A user presses this piece to switch a toy quadcopter on, or to stop its rotors in a hurry. It passes a round opening of 8.8 mm in the roof, whose inner seat lies 52.8 mm and outer face about 55.6 mm above the floor. Directly below, on the same axis, a push switch has a plunger 3.5 mm across with its top at 45.0 mm and its body at 41.5 mm; it travels 0.25 mm at 1.6 N. The piece must stay in when the aircraft is upside down, and the roof must never hold the switch down. 200,000 are needed a year, for dry use.

The switch sits almost 11 mm below the roof's surface, so the button is a cap on a long stem, moulded in one piece of ABS.

The cap is 8.3 mm across, which leaves 0.25 mm all round, and ends flush with the roof to avoid accidental presses. A flange of 10.6 mm cannot pass the 8.8 mm opening. It lies 0.5 mm below its seat, so the scatter of shells and board cannot preload the switch.

The stem is hollow, with a wall of 1.0 mm at its foot and up to 1.7 mm above, which saves plastic and cooling time. Its lowest 2 mm is bored 3.75 mm and slips over the plunger; the step above rests on the plunger's top and pushes it. That leaves 1.5 mm between stem and switch body, well over the 0.25 mm travel. A power symbol is sunk 0.2 mm into the cap.

CAD program (CadQuery, mm):

```python
"""Button. On its own axis, z = 0 on top of its flange."""

import math
import cadquery as cq

CROWN = [                                   # x, height in the middle, y and height of the crease, slope of the facet beside it
    (-52, 43.4, 9.6, 42.9, 0.55), (-40, 49.5, 11.4, 48.9, 0.6), (-27, 53, 13, 52.2, 0.62), (-12, 54.6, 14.1, 53.6, 0.54),
    (4, 55.3, 14.7, 54.4, 0.42), (20, 55.6, 15, 54.6, 0.34), (36, 55.5, 15, 54.5, 0.31), (52, 54.8, 15, 53.9, 0.28),
    (67, 53.5, 14.9, 52.8, 0.26), (82, 51.3, 14.5, 50.8, 0.25)]
BUTTON_D = 8.8
SEAT_Z = 52.8                               # flat seat inside the roof, over the button's flange
BOARD_Z = 37
BOARD_T = 1.0
BOARD_TOP = BOARD_Z + BOARD_T
PLUNGER_D = 3.5
PLUNGER_TOP = 7
BUTTON_FLOAT = 0.5                          # over the button's flange, so that the shell never holds the switch down


def tan(degrees):
    return math.tan(math.radians(degrees))


def pin(d, z0, z1, draft=0.6):
    """A round boss or core pin, d across at z0, that narrows toward z1."""
    height = z1 - z0
    return cq.Workplane(obj=cq.Solid.makeCone(d / 2, d / 2 - height * tan(draft), height, cq.Vector(0, 0, z0)))


BUTTON_Z = SEAT_Z - BUTTON_FLOAT

top, foot = CROWN[5][1] - BUTTON_Z, BOARD_TOP + PLUNGER_TOP - 2 - BUTTON_Z

mark = (
    cq.Workplane("XY", origin=(0, 0, top))
    .circle(2.9).circle(2.4).extrude(-0.2)
    .cut(cq.Workplane("XY", origin=(2.6, 0, top)).box(2, 2, 1))
    .union(cq.Workplane("XY", origin=(1.4, 0, top)).rect(3, 0.5).extrude(-0.2))
)

button = (
    pin(BUTTON_D - 0.5, 0, top)
    .faces(">Z").edges().fillet(0.4)
    .union(cq.Workplane("XY").circle(BUTTON_D / 2 + 0.9).extrude(-1.1))
    .union(pin(PLUNGER_D + 2.2, foot, -0.5, -0.6))          # hollow stem, whose step rests on the switch's plunger
    .cut(pin(PLUNGER_D + 0.25, foot, foot + 2))
    .cut(pin(PLUNGER_D - 0.9, foot, top - 1.2))
    .cut(mark)
)

result = button
```
